Each side cover of a robot's upper arm stands with its foot over a flat ledge. The screws pull the cover sideways against the arm, never down, so nothing presses the foot onto the ledge. Close that gap against coolant spray.

The ledge is 100 mm long and about 11 mm deep, measured out from the upright face that the cover is screwed to, and narrows to 9.4 mm at the arm's rear. Its outer corners are rounded. The foot is only the edge of the cover's wall, about 4 mm thick: along the ledge it stands 7.8 to 12.1 mm out from the upright face, and at both ends it turns in to that face. A rim gasket, 0.8 mm thick when squeezed, lies on the upright face and ends at the ledge; the two must meet without a leak. The gap under the foot is 2.7 mm, give or take 0.25 mm for play in the screw holes. The fitter pushes the cover down by hand while driving the screws, so about 30 N is the limit. There are two covers per arm: 600 a year.

Solid rubber would need far more than 30 N to take up a gap that varies by half a millimetre. Closed-cell EPDM sponge does it by hand and still keeps water out. The strip is die-cut from 4 mm sheet with an adhesive back, so it stays on the ledge while the cover comes in.

At a gap of 2.7 mm it is squeezed by a third. With the screws' play the squeeze runs from (4 − 2.95) / 4 = 26% to (4 − 2.45) / 4 = 39%, so it never comes loose.

The strip is 100 mm long and 10.5 mm wide, and fills the ledge beyond the rim gasket where the ledge is deepest. At the rear it overhangs the ledge by up to 2 mm, under the foot, which overhangs too. There the foot still presses it onto the ledge over 9.4 − 7.8 = 1.6 mm. Its inner edge is straight and presses on the rim gasket's ends. The outer corners have a 7 mm radius, to follow the cover's foot.

CAD program (CadQuery, mm):

```python
"""Arm ledge gasket, drawn unsqueezed. z = 0 lies on the ledge; y = 0 is the strip's inner edge, 0.8 mm out from the upright face."""

import math
import cadquery as cq

SPONGE = 4


def polar(radius, angle, about=(0, 0)):
    return about[0] + radius * math.cos(math.radians(angle)), about[1] + radius * math.sin(math.radians(angle))


ARM_REAR = -78
ARM_FRONT = 22


def mirrored(point):
    return -point[0], point[1]


half = (ARM_FRONT - ARM_REAR) / 2

# The rounded corners of the +X end: centre and radius
inner, inner_radius = (half - 1, 1), 1
outer, outer_radius = (half - 8, 3.5), 7

# Direction square to the slanted end, which touches both corner circles
way = math.degrees(
    math.atan2(outer[1] - inner[1], outer[0] - inner[0])
    - math.acos((inner_radius - outer_radius) / math.dist(inner, outer))
)

inner_start = polar(inner_radius, -90, inner)
inner_middle = polar(inner_radius, (way - 90) / 2, inner)
inner_end = polar(inner_radius, way, inner)
outer_start = polar(outer_radius, way, outer)
outer_middle = polar(outer_radius, (way + 90) / 2, outer)
outer_end = polar(outer_radius, 90, outer)

result = (
    cq.Workplane("XY")
    .moveTo(*mirrored(inner_start))
    .lineTo(*inner_start)
    .threePointArc(inner_middle, inner_end)
    .lineTo(*outer_start)
    .threePointArc(outer_middle, outer_end)
    .lineTo(*mirrored(outer_end))
    .threePointArc(mirrored(outer_middle), mirrored(outer_start))
    .lineTo(*mirrored(inner_end))
    .threePointArc(mirrored(inner_middle), mirrored(inner_start))
    .close()
    .extrude(SPONGE)
)
```
